The plate closes the lower end of a spindle housing and carries a 48 kg milling spindle, whose tail the housing guides, and its cutting forces. Its datum is the spindle's axis, at the housing's end face. The housing is 215 mm square, with M10 threads at (±72, ±72) and 10 mm dowels at (40, −92) and (−40, 92). The spindle's 128 mm nose passes down through the plate, and its 160 mm shoulder rests on top, with four M8 threads on a 144 mm circle at 45°. Three cutting-water nozzles, M12x1.5, point down at (−92, 0), (0, 92) and (92, 0). Each is fed by a hose fitting of the same thread from the nearest side. Wet stone slurry surrounds it. The plate may be up to 50 mm thick; 60 a year.

Locating the spindle and feeding the nozzles both want a thick plate, so the water runs inside it and needs no pipes. It is milled from sawn 6061-T6 flat bar, 215.9 mm square and 31.75 mm thick.

The bore is 128.06 mm, a close fit on the spindle's nose, and two reamed 10 mm holes fix the plate to the housing. Four 11 mm holes take the housing's screws and four of 9 mm the spindle's. The latter leave 3.5 mm to the bore.

Each water way is two short drillings. One goes 18 mm up from below and the other 18 mm in from the side, at a height of 19 mm, where they meet. Both are tapped M12x1.5 for 12 mm. About 6.7 mm of metal stays above the side threads, so the joint with the housing is not broken.

The part in CadQuery (millimetres):

```python
"""Nose plate. Its lower face is z = 0 and the spindle's axis is Z; the housing's end face, the brief's datum, lies on its top at z = 31.75."""

import cadquery as cq

CLEAR = {8: 9, 10: 11}
DOWEL = (10, 30)


def tapped_hole(origin, inward, d=12, depth=12, fine=1.5, passage=18):
    """A fine thread from origin along inward; passage: how deep the tap's drill goes on."""
    x_dir = (0, 1, 0) if inward[0] else (1, 0, 0)
    plane = cq.Plane(origin=origin, xDir=x_dir, normal=inward)
    thread = cq.Workplane(plane).circle(d / 2).extrude(depth)
    drill = cq.Workplane(plane).circle((d - fine) / 2).extrude(passage)
    return thread.union(drill)


NOSE_PLATE_T = 31.75
WATER_PORTS = ((-92, 0), (0, 92), (92, 0))
JACKET_NOSE = 128
JACKET_PLAY = 0.06
NOSE_DOWELS = ((40, -92), (-40, 92))
NOSE_PLATE = (215.9, 215.9, NOSE_PLATE_T)
WATER_INLETS = (
    ((-NOSE_PLATE[0] / 2, 0, 19), (1, 0, 0)),
    ((0, NOSE_PLATE[1] / 2, 19), (0, -1, 0)),
    ((NOSE_PLATE[0] / 2, 0, 19), (-1, 0, 0)),
)

plate = (
    cq.Workplane("XY")
    .box(*NOSE_PLATE, centered=(True, True, False))
    .faces(">Z").workplane(origin=(0, 0, 0))
    .hole(JACKET_NOSE + JACKET_PLAY)
    # nose bolts
    .faces(">Z").workplane(origin=(0, 0, 0))
    .rarray(144, 144, 2, 2)
    .hole(CLEAR[10])
    # jacket bolts
    .faces(">Z").workplane(origin=(0, 0, 0))
    .polarArray(144 / 2, 45, 360, 4)
    .hole(CLEAR[8])
    # dowels
    .faces(">Z").workplane(origin=(0, 0, 0))
    .pushPoints(NOSE_DOWELS)
    .hole(DOWEL[0])
)

for x, y in WATER_PORTS:
    plate = plate.cut(tapped_hole((x, y, 0), (0, 0, 1)))
for origin, inward in WATER_INLETS:
    plate = plate.cut(tapped_hole(origin, inward))

result = plate
```
